A service window in the flank of an outdoor robot is closed by a flat panel of 496 × 104 mm, and the joint between them must keep out rain and hose water to IP55. The window measures 256 × 84 mm with 14 mm corner radii. From its centre, the four M4 screws nearest to it lie 154 mm to either side, 34 mm above and 37 mm below. Round each screw a spacer 12 mm across holds panel and wall 4 mm apart; between the screws the panel may bow out by about half a millimetre. A stiffening channel, 236 × 74 mm, stands in the window. Technicians open the panel repeatedly, and the seal should come away with it. Two windows on each robot make 100 seals a year.

A seal in a 4 mm gap that may open to 4.5 needs a soft material with plenty of squeeze. I take closed-cell foam 6 mm thick: it is pressed by a third at the screws and still by a quarter where the panel bows. A soft grade, 20 to 35 kPa at a quarter's squeeze, keeps the force low. At that squeeze its 7,600 mm² push with at most about 270 N.

The shape is cut flat from self-adhesive sheet, so it needs no mould and stays on the panel when that is opened. An 8 mm wide frame follows the window's edge in one piece, without joints at the corners.

Four ears reach out to the screws. Each surrounds its spacer with a 12 mm hole and 5 mm of foam, so water in the gap can't reach the screw's hole in the wall. Water that creeps in under a screw's head runs down inside this ring, where the foam can't stop it. To keep IP55, each of the four screws must also get a sealing washer under its head.

CAD program (FreeCAD, mm):

```python
"""Sign gasket. Stuck to the sign's back. The spacers in its ears limit the squeeze to a third, and a quarter is left at mid-span."""

import math

import FreeCAD as App
import Part
from FreeCAD import Vector

SIDES = (-1, 1)  # the window's two ends, along X
SIGN_X = 16
SIGN_Z = 440
SIDE_WINDOW = (256, 84, 14)
GASKET_T = 6
GASKET_W = 8
LIMITER_D = 12
SIGN_SCREWS = [(SIGN_X + 154 * a, z) for a in SIDES for z in (403, 474)]


def rounded_plate(length, height, radius):
    plate = Part.makeBox(length, height, GASKET_T, Vector(-length / 2, -height / 2, -GASKET_T))
    corners = [e for e in plate.Edges if abs(e.BoundBox.ZLength - GASKET_T) < 0.01]
    return plate.makeFillet(radius, corners)


def ear(x, y):
    r = (LIMITER_D + 10) / 2
    tip = Vector(x + math.copysign(r, x), y, 0)
    low, high = Vector(x, y - r, 0), Vector(x, y + r, 0)
    root_low, root_high = Vector(0, y - r, 0), Vector(0, y + r, 0)
    outline = Part.Wire([
        Part.makeLine(root_low, low),
        Part.Arc(low, tip, high).toShape(),
        Part.makeLine(high, root_high),
        Part.makeLine(root_high, root_low),
    ])
    return Part.Face(outline).extrude(Vector(0, 0, -GASKET_T))


length, height, radius = SIDE_WINDOW
screws = [(x - SIGN_X, z - SIGN_Z) for x, z in SIGN_SCREWS]

gasket = rounded_plate(length + 2 * GASKET_W, height + 2 * GASKET_W, radius + GASKET_W)
gasket = gasket.multiFuse([ear(x, y) for x, y in screws]).removeSplitter()
gasket = gasket.cut(rounded_plate(*SIDE_WINDOW))
for x, y in screws:
    gasket = gasket.cut(Part.makeCylinder(LIMITER_D / 2, GASKET_T, Vector(x, y, -GASKET_T)))

result = gasket.removeSplitter()
Part.show(result)
```
